- Crank of a removable sailing-winch handle; 8,000 a year, in salt spray.
- Datum: socket axis, z = 0 at the socket's flat rim. Grip axis 203 mm away.
- Socket: eight points, 17.46 mm across flats, splined 22 mm deep.
- Grip shaft: steel, 14.03 mm down to z 37.8, then a 10 mm stub to z 34.
- Twelve 4.76 mm balls roll on the arm round the shaft, centres on an 18.8 mm circle at z 56.7.
- Lock spindle bush: 10.1 mm outside, 8 mm long, from the stud's end.
- Lock spring: 14.4 mm across, z 7.7 to 13.9; a 1.4 mm leg at radius 6.8, 144° anticlockwise from the grip, down to z 2.8.
- Switch above z 18.3: 15.7 mm spigot, 3 mm long; a 3.6 mm lug reaching radius 13.3 stops at 0° and 22.5° anticlockwise.
- Grip end clears z 30.
- Sideways, both directions: 350 N at z 106, factor 1.5; 250 N more at z 183 without permanent bending.

The side loads act high above the bar, so they twist it as well as bend it. I forge it solid in 6061-T6, with 3° of draft, and anodise it. It is about 13 mm thick and tapers in plan towards the grip.

The stud is 17.2 mm across flats, for 0.26 mm of play. Round roots between its points clear the splines, and a 0.5 mm fillet eases the step to the shoulder. One hand gives about 124 MPa there against a yield of 240. Two hands leave almost no margin.

The grip boss has a 14 mm hole, 17 mm deep, for a 0.03 mm press fit, and a countersunk hole below in which the stub is riveted. A track dished 0.5 mm deep carries the balls.

In the hub, a 16 mm well holds the spring and the spigot. The flanks of a notch stop the lug at both ends. Low pads on hub and boss leave small faces to machine.

The model, in FreeCAD:

```python
"""Arm."""

import math
import FreeCAD as App
import Part
from FreeCAD import Vector


def tan(degrees):
    return math.tan(math.radians(degrees))


def polar(r, degrees):
    return r * math.cos(math.radians(degrees)), r * math.sin(math.radians(degrees))


crank = 203
hub_d, hub_h = 35, 17
boss_d, boss_z, boss_top = 30, 34, 54
neck_w, neck_r = 23, 40
top_knees, under_knees, under_z = (19, 188), (9, 179, 194), 39
knee_r, edge_r, forge_draft = 25, 2, 3
recess_span, recess_w, recess_depth, recess_draft, recess_r = (30, 129), (17, 13.5), 0.8, 35, 1
shoulder_d, shoulder_h = 28.4, 2
seat_h, seat_taper, hub_seat_d, boss_seat_d = 0.8, 30, 20.5, 24  # faced pads under switch and grip
hub_seat, boss_seat = hub_h + seat_h, boss_top + seat_h
near, far = -2 * hub_d, crank + 2 * boss_d
top_line = [(near, hub_h), (top_knees[0], hub_h), (top_knees[1], boss_top), (far, boss_top)]
under_line = [(near, 0), (under_knees[0], 0), (under_knees[1], under_z), (under_knees[2], boss_z), (far, boss_z)]
stud_af, stud_l, stud_points, point_r = 17.2, 22, 8, 1.2
root_d, flute_r = 18.6, 3  # round roots that clear the socket's splines
lead_w, lead_angle = 2, 30
root_fillet = 0.5  # between stud and shoulder
tip_r = stud_af / math.sqrt(2) - point_r * (math.sqrt(2) - 1)
swing = 180 / stud_points
bore_d = 10
well_d = 16
well_depth = 11
lug_w = 3.6
lug_at = 11.5
notch_w, notch_at, notch_depth = 4, 12, 3.5
coil_d = 13
knee_bend_r = 2.1
leg_hole_d = 1.6
leg_hole_depth = 4.5
well_z = hub_seat - well_depth
leg_at, leg_skew = math.hypot(coil_d / 2, knee_bend_r), math.degrees(math.atan2(knee_bend_r, coil_d / 2))
low_leg = polar(leg_at, 270 - 2 * leg_skew)
notch_inset = math.degrees((notch_w - lug_w) / 2 / lug_at)
notch_ends = (90 + notch_inset, 90 + swing - notch_inset)
foot_d = 14
foot_l = 17
stub_hole = 10.5
flare_d = 12.5
track_r = 9.4
track_depth = 0.5
race_r = 2.5


def teardrop(centres, widths):
    """Two round ends on the y axis, joined by tangents."""
    (y0, y1), r0, r1 = centres, widths[0] / 2, widths[1] / 2
    lean = math.degrees(math.asin((r0 - r1) / (y1 - y0)))
    (x0, dy0), (x1, dy1) = polar(r0, lean), polar(r1, lean)
    left0, right0 = Vector(-x0, y0 + dy0, 0), Vector(x0, y0 + dy0, 0)
    left1, right1 = Vector(-x1, y1 + dy1, 0), Vector(x1, y1 + dy1, 0)
    curves = [
        Part.Arc(left0, Vector(0, y0 - r0, 0), right0),
        Part.LineSegment(right0, right1),
        Part.Arc(right1, Vector(0, y1 + r1, 0), left1),
        Part.LineSegment(left1, left0),
    ]
    return Part.Wire([curve.toShape() for curve in curves])


def name_recess():
    """The shallow forged hollow in the arm's sloping top."""
    (y0, z0), (y1, z1) = top_line[1:3]
    slope = math.atan2(z1 - z0, y1 - y0)
    centres = [(y - y0) / math.cos(slope) + inward * w / 2 for y, w, inward in zip(recess_span, recess_w, (1, -1))]
    floor_w = [w - 2 * recess_depth * tan(recess_draft) for w in recess_w]
    floor = teardrop(centres, floor_w).translated(Vector(0, 0, -recess_depth))
    recess = Part.makeLoft([teardrop(centres, recess_w), floor], True, True)
    floor_edges = [edge for edge in recess.Edges if edge.CenterOfMass.z < 1e-3 - recess_depth]
    recess = recess.makeFillet(recess_r, floor_edges)
    recess.Placement = App.Placement(Vector(0, y0, z0), App.Rotation(Vector(1, 0, 0), math.degrees(slope)))
    return recess


def plan(z):
    """Outline of hub, neck and boss at height z, drafted from above the boss."""
    inset = (boss_top + 1 - z) * tan(forge_draft)
    hub_r = hub_d / 2 + (boss_top - hub_h) * tan(forge_draft) - inset
    end_r, boss_r, bend_r = neck_w / 2 - inset, boss_d / 2 - inset, neck_r + inset
    lean = math.degrees(math.asin((hub_r - end_r) / crank))
    turn = lean - math.degrees(math.acos((end_r + bend_r) / (boss_r + bend_r)))
    bend = Vector(*polar(boss_r + bend_r, turn), z) + Vector(0, crank, 0)

    # tangent points on the right, from hub to boss
    right = [
        Vector(*polar(hub_r, lean), z),
        bend - Vector(*polar(bend_r, lean), 0),
        bend - Vector(*polar(bend_r, (lean + turn) / 2), 0),
        bend - Vector(*polar(bend_r, turn), 0),
    ]
    left = [Vector(-p.x, p.y, p.z) for p in right]
    curves = [
        Part.Arc(left[0], Vector(0, -hub_r, z), right[0]),
        Part.LineSegment(right[0], right[1]),
        Part.Arc(right[1], right[2], right[3]),
        Part.Arc(right[3], Vector(0, crank + boss_r, z), left[3]),
        Part.Arc(left[3], left[2], left[1]),
        Part.LineSegment(left[1], left[0]),
    ]
    return Part.Wire([curve.toShape() for curve in curves])


def is_rim(edge):
    """Tell the rims of the flanks from the lines across the arm and the steep lines between flanks."""
    along = edge.tangentAt((edge.FirstParameter + edge.LastParameter) / 2)
    across = isinstance(edge.Curve, Part.Line) and abs(along.x) > 0.999
    return abs(along.z) < 0.5 and not across


def arm_body():
    """The arm's forged faces, without stud and holes; the bar is solid, as the tall grip twists it."""
    side = Part.makePolygon([Vector(-hub_d, y, z) for y, z in [*under_line, *top_line[::-1], under_line[0]]])
    profile = Part.Face(side).extrude(Vector(2 * hub_d, 0, 0))
    knees = [
        edge
        for edge in profile.Edges
        if abs(edge.CenterOfMass.x) < 1e-3 and 0 < edge.CenterOfMass.y < crank
    ]
    profile = profile.makeFillet(knee_r, knees)
    flanks = Part.makeLoft([plan(boss_top + 1), plan(-1)], True, True)
    arm = flanks.common(profile).removeSplitter()
    arm = arm.makeFillet(edge_r, [edge for edge in arm.Edges if is_rim(edge)])
    arm = arm.cut(name_recess())
    arm = arm.fuse(Part.makeCone(shoulder_d / 2, shoulder_d / 2 + shoulder_h, shoulder_h))
    for y, z, d in ((0, hub_h, hub_seat_d), (crank, boss_top, boss_seat_d)):
        arm = arm.fuse(Part.makeCone(d / 2, d / 2 - seat_h * tan(seat_taper), seat_h, Vector(0, y, z)))
    return arm.removeSplitter()


body = arm_body()

square = Part.makeBox(stud_af, stud_af, stud_l, Vector(-stud_af / 2, -stud_af / 2, -stud_l))
square = square.makeFillet(
    point_r, [edge for edge in square.Edges if abs(edge.CenterOfMass.z + stud_l / 2) < 1e-3]
)
flutes = [
    Part.makeCylinder(
        flute_r, stud_l, Vector(*polar(root_d / 2 + flute_r, swing + i * 360 / stud_points), -stud_l)
    )
    for i in range(stud_points)
]
lead = Part.makeCone(tip_r - lead_w, tip_r - lead_w + stud_l * tan(lead_angle), stud_l, Vector(0, 0, -stud_l))
stud = square.fuse(square.rotated(Vector(0, 0, 0), Vector(0, 0, 1), 45)).removeSplitter()
stud = stud.cut(flutes).common(lead).removeSplitter()

arm = stud.fuse(body).removeSplitter()
root_edges = [
    edge
    for edge in arm.Edges
    if abs(edge.CenterOfMass.z) < 1e-3 and edge.Vertexes[0].Point.Length < shoulder_d / 2 - 1
]
arm = arm.makeFillet(root_fillet, root_edges)

bore = Part.makeCylinder(bore_d / 2, hub_seat + stud_l, Vector(0, 0, -stud_l))
well = Part.makeCylinder(well_d / 2, well_depth, Vector(0, 0, well_z))
leg_hole = Part.makeCylinder(leg_hole_d / 2, leg_hole_depth, Vector(*low_leg, well_z - leg_hole_depth))
arm = arm.cut(bore).cut(well).cut(leg_hole)

# the notch whose flanks stop the switch
corners = [Vector(0, 0, hub_seat), *(Vector(*polar(notch_at, end), hub_seat) for end in notch_ends)]
notch = (
    Part.Face(Part.makePolygon([*corners, corners[0]]))
    .makeOffset2D(notch_w / 2)
    .extrude(Vector(0, 0, -notch_depth))
)
arm = arm.cut(notch)

stub = Part.makeCylinder(stub_hole / 2, boss_seat - boss_z, Vector(0, crank, boss_z))
flare = Part.makeCone(flare_d / 2, stub_hole / 2, (flare_d - stub_hole) / 2, Vector(0, crank, boss_z))
foot = Part.makeCylinder(foot_d / 2, foot_l, Vector(0, crank, boss_seat - foot_l))
arm = arm.cut(stub).cut(flare).cut(foot)

# the dished track of the lowest ball row
track = Part.makeTorus(track_r, race_r, Vector(0, crank, boss_seat + race_r - track_depth))
result = arm.cut(track).removeSplitter()
Part.show(result)
```
